- Joins the moving end of a cable chain to the foot of a travelling upright, and lets the cables pass up beside it.
- Datum: the middle of the upright's foot, x toward the machine, y to the rear. The foot is 80 (x) by 160 (y), with M8 threads at x = ±20, y = ±20 and ±60. It is hollow for 11 mm all round (10, 0).
- The chain's end lies against the bracket's underside. It covers x = 4 to 124 from y = -30 rearward, with M6 threads at (10, 0) and (118, 0).
- Ten cables and an air hose, each up to 11 mm thick, in a row up to 96 mm wide, turn up into a sheet channel on the upright's outer side. The channel spans x = -172 to -40 and y = ±82; its open foot should be closed round them.
- Chain and cables pull with up to 100 N, reversing. 40 a year.

Everything meets the bracket in one plane, so it is a flat plate: 297 x 164 mm, laser cut from 8 mm steel and powder coated. It reaches from the channel's outer side to the chain's far edge.

Three M8 screws hold it, not four. The fourth corner thread, at (20, 60), lies above the chain's first links, where a screw head would foul them. Two 6.6 mm holes take the chain's end. Its screws go in from above before the plate goes up, and the inner one's head then stands in the foot's hollow.

The cables rise through a window of 100 x 30 mm with 12 mm corners, centred 106 mm outside the datum. It passes the 96 mm row, and the plate round it closes the channel's foot: the cables are at most 11 mm thick, which leaves under 10 mm on either side of the thickest, and about a tenth of the foot stays open. A window 130 mm long in y would leave nearly 60% of it open.

The chain's outer screw hangs 78 mm beyond the upright. Pulled down, though, the plate hangs on its own screws, not on the foot's edge, and the lever is the 112 mm to the line through those at (20, -60) and (-20, 60). There 100 N makes 11.2 N m, which stresses the 155 x 8 section left beside their holes to about 7 MPa, so the reversing pull doesn't tire it.

The model, in build123d:

```python
"""Chain bracket. Under the left upright; the origin is the middle of the upright's foot."""

from build123d import *

CUT = Mode.SUBTRACT
CLEAR = {3: 3.4, 4: 4.5, 5: 5.5, 6: 6.6, 8: 9}
GRID = 40
POST = 2 * GRID
TRUCK_X = -14
TRUCK_T = 20
UPRIGHT_X = TRUCK_X - TRUCK_T / 2 - GRID
RISER_X = -235
BRACKET_T = 8
CHAIN_W = 120
CHAIN_SIDE = 12
CHAIN_BOLTS = [(30, side * (CHAIN_W - CHAIN_SIDE) / 2) for side in (-1, 1)]
Y_CHAIN_X = 0


def grid(a, b):
    return [(u, v) for u in (-a / 2, a / 2) for v in (-b / 2, b / 2)]


BRACKET_SCREWS, BRACKET_WINDOW = grid(GRID, 3 * GRID)[:3], (-106, 0)
Y_CHAIN_BOLTS = [(u - 30, v) for u, v in CHAIN_BOLTS]

left, right = RISER_X - UPRIGHT_X - 2, Y_CHAIN_X + CHAIN_W / 2 - UPRIGHT_X
with BuildPart() as bracket:
    with BuildSketch():
        with Locations(((left + right) / 2, 0)):
            RectangleRounded(right - left, 2 * POST + 4, 6)
        with Locations(BRACKET_WINDOW):
            RectangleRounded(100, 30, 12, mode=CUT)
        with Locations(*BRACKET_SCREWS):
            Circle(CLEAR[8] / 2, mode=CUT)
        with Locations(*[(Y_CHAIN_X - UPRIGHT_X + v, u) for u, v in Y_CHAIN_BOLTS]):
            Circle(CLEAR[6] / 2, mode=CUT)
    extrude(amount=-BRACKET_T)

result = bracket.part
```
